This gear drives the carriage of a palletizing robot up and down a fixed rack, two shifts a day, with 359 kg hanging on it and no counterweight.

Measured from the gearbox shaft's shoulder:
- The shaft seat is Ø40 and 42 mm long, with a 12 mm key to DIN 6885 and an M12 thread in its end. A washer and screw there must clamp the gear against the shoulder.
- The rack has straight teeth of module 3 and 20° pressure angle, hardened and ground. Its face spans 8 to 37 mm.
- The rack's pitch line lies 36 mm from the shaft's axis.
- Greatest force at the teeth: 10 kN, either way.
- Grease comes from a felt wheel on the rack.
- Needed: 60 a year.

A pitch radius of 36 mm at module 3 gives 24 teeth and a tip diameter of 78 mm.

At 10 kN one tooth sees about 10,000 / (29 × 3 × 0.34) = 338 MPa at its root, more than mild steel can stand, and it runs against a hardened rack. So the gear is 16MnCr5, turned, broached, hobbed and case-hardened. The bore is ground afterwards, because hardening distorts it.

It is 44 mm long, 2 mm more than the shaft's seat, so the end washer presses on the gear and not on the shaft. The teeth run the full length and overlap the rack by 8 mm at one side and 7 mm at the other.

The keyway's top lies 23.3 mm from the axis and the tooth roots at 32.25 mm, which leaves about 8 mm of steel at the keyway's corners. Both ends have 1 mm chamfers at bore and tips.

CAD program (FreeCAD, mm):

```python
"""Lift pinion."""

import math
import FreeCAD as App
import Part
from FreeCAD import Vector

LEAD_IN = 1
BACKLASH = 0.03  # off each wheel's teeth
PINION_W = 44
PINION_BORE = 40
KEY_W, KEY_TOP, KEY_R = 12, 23.3, 0.5  # DIN 6885 on a 40 mm shaft
LIFT_MODULE = 3
LIFT_TEETH = 24


def polar(radius, angle):
    return Vector(radius * math.cos(math.radians(angle)), radius * math.sin(math.radians(angle)), 0)


UP = Vector(0, 0, 1)


def gear_outline(module, teeth, backlash=BACKLASH):
    """Involute teeth of 20 degrees; one stands on +x."""
    pitch, pressure = module * teeth / 2, math.radians(20)
    base, root, tip = pitch * math.cos(pressure), pitch - 1.25 * module, pitch + module

    def half_angle(r):
        roll = math.acos(base / r)
        return math.degrees((math.pi * module / 2 - backlash) / (2 * pitch) + math.tan(pressure) - pressure - math.tan(roll) + roll)

    radii = [base + (tip - base) * (k / 5) ** 1.5 for k in range(6)]
    step = 360 / teeth

    # The root fillet touches the root circle and the radial foot of the flank
    fillet = module / 2
    turn = math.degrees(math.asin(fillet / (root + fillet)))
    foot = math.sqrt((root + fillet) ** 2 - fillet ** 2)

    def flank(mid, side):
        """Fillet, radial foot and involute, from the root to the tip."""
        angle = mid + side * half_angle(base)
        centre = polar(root + fillet, angle + side * turn)
        involute = Part.BSplineCurve()
        involute.interpolate([polar(r, mid + side * half_angle(r)) for r in radii])
        return [
            Part.Arc(polar(root, angle + side * turn),
                     centre + polar(fillet, angle + side * (turn / 2 - 135)),
                     polar(foot, angle)).toShape(),
            Part.LineSegment(polar(foot, angle), polar(base, angle)).toShape(),
            involute.toShape(),
        ]

    edges = []
    for k in range(teeth):
        mid = step * k
        root_angle = half_angle(base) + turn
        edges += flank(mid, -1)
        edges.append(Part.Arc(polar(tip, mid - half_angle(tip)), polar(tip, mid), polar(tip, mid + half_angle(tip))).toShape())
        edges += reversed(flank(mid, 1))
        edges.append(Part.Arc(polar(root, mid + root_angle), polar(root, mid + step / 2), polar(root, mid + step - root_angle)).toShape())
    return Part.Face(Part.Wire(edges))


module = LIFT_MODULE
teeth = LIFT_TEETH

# Half section of the blank; its outer lead-ins run on past the tips of the teeth
bore, tip = PINION_BORE / 2, module * (teeth + 2) / 2
section = [
    (bore, LEAD_IN),
    (bore + LEAD_IN, 0),
    (tip - LEAD_IN, 0),
    (tip + LEAD_IN, 2 * LEAD_IN),
    (tip + LEAD_IN, PINION_W - 2 * LEAD_IN),
    (tip - LEAD_IN, PINION_W),
    (bore + LEAD_IN, PINION_W),
    (bore, PINION_W - LEAD_IN),
]
half = Part.Face(Part.makePolygon([Vector(r, 0, z) for r, z in section + section[:1]]))
half.rotate(Vector(0, 0, 0), UP, 180 / teeth)  # the seam lies in a tooth gap and in the keyway
blank = half.revolve(Vector(0, 0, 0), UP, 360)

wheel = blank.common(gear_outline(module, teeth).extrude(UP * PINION_W))

keyway = Part.makeBox(KEY_TOP, KEY_W, PINION_W, Vector(0, -KEY_W / 2, 0))
corners = [e for e in keyway.Edges if e.CenterOfMass.x > KEY_TOP - 0.01 and e.BoundBox.ZLength > PINION_W / 2]
keyway = keyway.makeFillet(KEY_R, corners)

result = wheel.cut(keyway)
Part.show(result)
```
